Five 15 mL tubes, 17 mm in diameter, must stand upright where a robot's pipette finds them. Taking x from the face of an upright sheet wall, y from the machine's front and z from the tray, their points rest in a seat at x -15, about z 43, at y 175 to 295 in steps of 30 mm, and their mouths are at about z 163; the wall ends at z 136 and has M4 clearance holes at y 110 and 329, z 129. A wash well stands level with the wall's top from y 335 to 357, screwed down by M4 at x -22.5, y 341, and a knurled M4 screw goes in at x -15, y 124. A trough 98 mm high stands below the front end; saline drips are common, and the workshop builds 40 a year.

The seat carries the tubes' weight, so this block only has to keep them upright. I mill it from acetal bar, which saline doesn't attack and which won't scratch the tubes.

The bores are 17.5 mm, loose enough for a tube to drop in. With the points fixed at z 43 and the upper edge at z 143, the play moves a mouth by 0.25 x 120/100 = 0.3 mm, which a pipette tip tolerates.

The block is 30 mm wide, which leaves walls of 6.25 mm, and 14 mm thick, which centres the side threads on the wall's holes. Its top is level with the wall, as the wash well needs. From y 158 to 312 it rises by 7 mm, so that the tubes are guided over 21 mm.

Its underside is at z 122, 24 mm above the trough. The two M4 threads for the well and the knurled screw go right through.

The model, in CadQuery:

```python
"""Reagent block. x = 0 is the face on the tray's wall, z = 0 the underside."""

import math
import cadquery as cq

PITCH = {3: 0.5, 4: 0.7, 5: 0.8, 6: 1}
TAP_DRILL = {3: 2.5, 4: 3.3, 5: 4.2, 6: 5}
POINT = math.tan(math.radians(31))  # height of a 118 degree drill point, over its radius
SHEET_T = 2
REAGENT_X = (120, 154)
REAGENT_BLOCK_Y, REAGENT_BLOCK_T, REAGENT_RISE = (98, 351), 14, (158, 312, 7)
REAGENT_SCREW_Y, REAGENT_HOLES, KNOB_Y = (110, 329), [175 + 30 * k for k in range(5)], 124
REAGENT_BORE = 17.5
TROUGH = (30, 80, 98)
WASH_SCREW = (130.5, 341)


def tapped(thread, depth):
    """Blind threads, drilled two pitches deeper."""
    drill = TAP_DRILL[thread] / 2
    bottom = depth + 2 * PITCH[thread]
    return (
        cq.Workplane("XY")
        .polyline([
            (0, 0),
            (0, thread / 2),
            (-depth, thread / 2),
            (-depth, drill),
            (-bottom, drill),
            (-bottom - POINT * drill, 0),
        ])
        .close()
        .revolve(360, (0, 0, 0), (1, 0, 0))
    )


REAGENT_FACE = REAGENT_X[1] - SHEET_T / 2

width, (front, rear, rise) = TROUGH[0], REAGENT_RISE
near, far = REAGENT_BLOCK_Y
top = REAGENT_BLOCK_T + rise

rack = (
    cq.Workplane("YZ")
    .polyline([
        (near, 0),
        (far, 0),
        (far, REAGENT_BLOCK_T),
        (rear, REAGENT_BLOCK_T),
        (rear, top),
        (front, top),
        (front, REAGENT_BLOCK_T),
        (near, REAGENT_BLOCK_T),
    ])
    .close()
    .extrude(-width)
)

bores = (
    cq.Workplane("XY")
    .pushPoints([(-width / 2, y) for y in REAGENT_HOLES])
    .circle(REAGENT_BORE / 2)
    .extrude(top)
)
screw_holes = (
    cq.Workplane("XY")
    .pushPoints([(-width / 2, KNOB_Y), (WASH_SCREW[0] - REAGENT_FACE, WASH_SCREW[1])])
    .circle(4 / 2)
    .extrude(REAGENT_BLOCK_T)
)
rack = rack.cut(bores).cut(screw_holes)

for y in REAGENT_SCREW_Y:
    rack = rack.cut(tapped(4, 9).translate((0, y, REAGENT_BLOCK_T / 2)))

result = rack
```
